- Stands on a robot's neck shaft and carries the nodding head.
- Datum: the level tilt axis, at the neck's middle.
- Below: shaft flange 37 mm down, 44 mm across, with a 20 mm pilot and four M4 threads on a 32 mm circle. A plastic neck cover, whose bore of 83 mm surrounds this part's foot, hangs on two M3 screws, 32 mm ahead and behind.
- One side: a servo whose face lies 31 mm out. Its horn is 20 mm across; its four M2.5 threads lie 8 mm to one side of the axis and 32 mm to the other, 11 mm up and down.
- Other side: a flanged 6 x 13 x 5 bearing.
- The head's carrier has its legs 37.5 mm out and a flat plate, 69 mm wide, 32 mm above the axis.
- Nod 15° each way. Beyond that this part must stop the plate: 250 N from a hand on the head, which reaches 150 mm ahead of and behind the axis.
- The cover's rim rises to 8 mm below the axis, 65 mm ahead and behind.
- 150 a year.

The hand's moment, up to 250 x 0.15 = 37.5 N m, must not reach the servo's gears, so the yoke itself is the stop. It is a U folded from 3 mm S355MC steel sheet, with its legs' inner faces 31 mm from the middle: one takes the servo, the other the bearing.

Both legs have arms ahead and behind, cut in the same blank. Their lands, 58 to 72 mm from the axis, are sloped so that the carrier's plate lies flat on them at 17°, 2° past the working range. Their lower edges rise outward to clear the cover's rim.

A hand at the head's end presses the plate on two arms' tips, 72 mm out and 11.5 mm above the axis. They push back square to their sloped lands, so their lever is 72 x cos 17° - 11.5 x sin 17° = 65.5 mm, and their load 250 x 150 / 65.5 = 573 N. With 286 N at an arm's tip, the root 50 mm away is 25.7 mm deep: at most 14,300 / 330 = 43 MPa. The axis holds the other 323 N, half of it on the servo's shaft: the servo's data sheet must allow 162 N there.

The base decides the material. Between flange and leg it is 44 mm wide and 3 mm thick, and each leg twists it with 18,750 N mm: 3 x 18,750 / (44 x 3²) = 142 MPa of shear. S355MC yields in shear at 205 MPa; 5052-H32 aluminium yields at about 110, and would bend for good under the full load. In steel the yoke weighs 258 g, 170 g more than in aluminium. It is zinc-plated before the bearing's seat is reamed.

The bearing's seat is reamed to 12.99 mm after bending, for a press fit. The base has a 20.3 mm hole for the pilot, which also leaves the shaft's bore open for cables.

The part in FreeCAD (millimetres):

```python
"""Tilt yoke. Stands on the pan shaft, whose flange lies in z = 0, 37 below the tilt axis; -y is ahead.
The servo lies against the +x leg, and the -x leg holds the bearing.
Both legs have arms ahead and behind, on whose lands the carrier's plate comes to lie flat."""

import math
import FreeCAD as App
import Part
from FreeCAD import Vector

SIDES = (-1, 1)  # the robot's right, then its left
DOWN = (0, 0, -1)
CLEAR = {2: 2.4, 2.5: 2.9, 3: 3.4, 4: 4.5, 5: 5.5, 6: 6.6, 8: 9}  # ISO 273 clearance holes


def grid(xs, ys):
    return [(x, y) for x in xs for y in ys]


def ring(d, angles, x=0, y=0):
    return [(x + d / 2 * math.cos(math.radians(a)), y + d / 2 * math.sin(math.radians(a))) for a in angles]


DIAGONAL = (45, 135, 225, 315)
TILT_Z = 1390
THICK = 3  # S355MC steel: the legs twist the base too hard for 5052
SIDE_TOP = 1247
HUB_PILOT = (20, 2.5)
HUB_CIRCLE = 32
HUB_HOLES = ring(HUB_CIRCLE, DIAGONAL)
NECK_PLATE_TOP = SIDE_TOP + THICK
PAN_SHAFT = (-32, 103)
SERVO_HOLES = grid((-8, 32), (-11, 11))
HORN_D = 20
YOKE_Z, YOKE_X, NECK_SCREWS = NECK_PLATE_TOP + PAN_SHAFT[1], 31, grid((0,), (-32, 32))
CARRIER_Z = 1422
TILT_STOP = 17
STOP_LAND = (58, 72)
STOP_ARM = (-10, 2)
TILT_SEAT = 12.99


def on_z(points, z):
    return [(x, y, z) for x, y in points]


def drill(shape, d, spots, depth, way=DOWN):
    return shape.cut([Part.makeCylinder(d / 2, depth, Vector(*p), Vector(*way)) for p in spots])


def trough(x, y, bottom, top, r):
    """A block from -x to x and -y to y, with its two lower edges along y rounded."""
    block = Part.makeBox(2 * x, 2 * y, top - bottom, Vector(-x, -y, bottom))
    edges = [e for e in block.Edges if abs(e.CenterOfMass.z - bottom) < 0.01 and abs(e.CenterOfMass.x) > x - 0.01]
    return block.makeFillet(r, edges)


def slot(length, width, height):
    """A slot along y, standing on z = 0."""
    r, y = width / 2, (length - width) / 2
    a, b, c, d = Vector(r, -y, 0), Vector(r, y, 0), Vector(-r, y, 0), Vector(-r, -y, 0)
    wire = Part.Wire([
        Part.LineSegment(a, b).toShape(),
        Part.Arc(b, Vector(0, y + r, 0), c).toShape(),
        Part.LineSegment(c, d).toShape(),
        Part.Arc(d, Vector(0, -y - r, 0), a).toShape(),
    ])
    return Part.Face(wire).extrude(Vector(0, 0, height))


axis, stop = TILT_Z - YOKE_Z, math.radians(TILT_STOP)
arm = [(22, STOP_ARM[0]), (STOP_LAND[1], STOP_ARM[1]), *((y, (CARRIER_Z - TILT_Z - y * math.sin(stop)) / math.cos(stop)) for y in STOP_LAND[::-1])]

# The folded sheet, bent at an inside radius of one thickness
sheet = trough(YOKE_X + THICK, 22, 0, axis, 2 * THICK).cut(trough(YOKE_X, 22, THICK, axis, THICK))

base = slot(78, 20, THICK)

servo_plate = Part.makeBox(THICK, 61, 35, Vector(YOKE_X, 8.5 - 61 / 2, axis - 35 / 2))
servo_plate = servo_plate.makeFillet(4, [e for e in servo_plate.Edges if abs(e.Length - THICK) < 0.01])

arms = []
for side in SIDES:
    x = side * (YOKE_X + THICK / 2) - THICK / 2
    points = [Vector(x, s * y, axis + z) for s in (1, -1) for y, z in arm[::s]]
    blank = Part.Face(Part.makePolygon(points + points[:1])).extrude(Vector(THICK, 0, 0))
    corners = [e for e in blank.Edges if abs(e.Length - THICK) < 0.01 and abs(e.CenterOfMass.y) > STOP_LAND[0] + 1]
    arms.append(blank.makeFillet(2, corners))

part = sheet.multiFuse([base, servo_plate, *arms]).removeSplitter()
part = drill(part, HUB_PILOT[0] + 0.3, [(0, 0, THICK)], THICK)
part = drill(part, CLEAR[4], on_z(HUB_HOLES, THICK), THICK)
part = drill(part, CLEAR[3], on_z(NECK_SCREWS, THICK), THICK)
part = drill(part, HORN_D + 1, [(YOKE_X, 0, axis)], THICK, (1, 0, 0))
part = drill(part, CLEAR[2.5], [(YOKE_X, y, axis + z) for y, z in SERVO_HOLES], THICK, (1, 0, 0))
part = drill(part, TILT_SEAT, [(-YOKE_X, 0, axis)], THICK, (-1, 0, 0))

result = part.removeSplitter()
Part.show(result)
```
